The last gear of a small electric vehicle's axle turns the differential. It meshes with a 16-tooth left-hand helical pinion of module 2.5 and 15° helix, at 90.6 mm centres, and must slow it 3.375 times. The datum is the joint between the two halves of the differential case. The case offers a 72 mm spigot, and a flange face at 8 mm with six holes for M8 screws on a 92 mm circle. The screws come from the far side and reach 19 mm past that face. The gearcase leaves a radius of 76 mm and ends 36 mm from the datum. The parking brake loads the gear with 413 N·m, more than the motor can. It runs in oil; the need is 200 a year.

16 × 3.375 gives 54 teeth, right-handed to suit the pinion. At module 2.5 and 15° the gear measures 144.8 mm over the tips, which leaves almost 4 mm to the gearcase.

The tooth force is 413 / 0.0699 = 5.9 kN. With a face 22 mm wide the simple bending stress is 5,900 / (22 × 2.5 × 0.42) = 256 MPa. That and the rolling contact call for hard teeth, so I use 16MnCr5, hobbed and case hardened.

The gear is a plain ring without a web. Its 72 mm bore is half the outside diameter, so thick-walled tube saves most of the boring. The bore is ground after hardening, because it centres the teeth on the case.

Six M8 threads run right through, which gives the screws their full 19 mm. They leave 6 mm of steel toward the bore and about 17 mm under the teeth. Stop-off paste keeps the carbon out of the threads during case hardening, because a carburised thread is brittle. The far face lies at 30 mm, 6 mm short of the gearcase.

The part in CadQuery (millimetres):

```python
"""Final wheel. z = 0 is the joint between the halves of the differential case; the gear lies on its -z side."""

import math
import cadquery as cq

SIDES = (-1, 1)
HELIX = 15
BACKLASH = 0.12
FINAL_M = 2.5
FINAL_Z = 54
FINAL_FACE = (-30, -8)
DIFF_D = 72
DIFF_PCD = 92


def tan(degrees):
    return math.tan(math.radians(degrees))


def polar(radius, degrees):
    return (radius * math.cos(math.radians(degrees)), radius * math.sin(math.radians(degrees)))


def gear_radii(module, teeth, shift=0, helix=0, addendum=1):
    """Root, pitch and tip radius."""
    pitch = module * teeth / 2 / math.cos(math.radians(helix))
    return pitch + module * (shift - 1.25), pitch, pitch + module * (shift + addendum)


def flank(module, teeth, shift=0, helix=0, backlash=BACKLASH, count=5, addendum=1):
    """(radius, degrees from the tooth's middle) from root to tip of a 20 degree involute tooth."""
    root, pitch, tip = gear_radii(module, teeth, shift, helix, addendum)
    pressure = math.atan(tan(20) / math.cos(math.radians(helix)))
    base = pitch * math.cos(pressure)
    half = (math.pi / 2 + 2 * shift * tan(20)) / teeth - backlash / 2 / pitch + math.tan(pressure) - pressure
    radii = [max(root, base) + (tip - max(root, base)) * (k / (count - 1)) ** 1.5 for k in range(count)]
    points = [(r, math.degrees(half - math.tan(a := math.acos(base / r)) + a)) for r in radii]
    return ([(root, points[0][1])] if root < base else []) + points


def gear_outline(plane, module, teeth, shift=0, helix=0, backlash=BACKLASH, addendum=1):
    """Involute teeth, the first one centred on +x."""
    points, step = flank(module, teeth, shift, helix, backlash, addendum=addendum), 360 / teeth
    outline = plane
    for k in range(teeth):
        rising, falling = ([polar(r, k * step + s * a) for r, a in points] for s in SIDES)
        outline = (
            outline.spline(rising)
            .threePointArc(polar(points[-1][0], k * step), falling[-1])
            .spline(falling[::-1])
            .threePointArc(polar(points[0][0], (k + 0.5) * step), polar(points[0][0], (k + 1) * step - points[0][1]))
        )
    return outline.close()


def twist(module, teeth, width, hand):
    return hand * math.degrees(width * tan(HELIX) / gear_radii(module, teeth, 0, HELIX)[1])


def helical_teeth(module, teeth, face, hand):
    width = face[1] - face[0]
    plane = cq.Workplane("XY", origin=(0, 0, face[0]))
    return gear_outline(plane, module, teeth, 0, HELIX).twistExtrude(width, twist(module, teeth, width, hand))


wheel = (
    helical_teeth(FINAL_M, FINAL_Z, FINAL_FACE, 1)
    .faces(">Z")
    .workplane(origin=(0, 0, FINAL_FACE[1]))
    .hole(DIFF_D)
    .polarArray(DIFF_PCD / 2, 0, 360, 6)
    .hole(8)
)

result = wheel
```
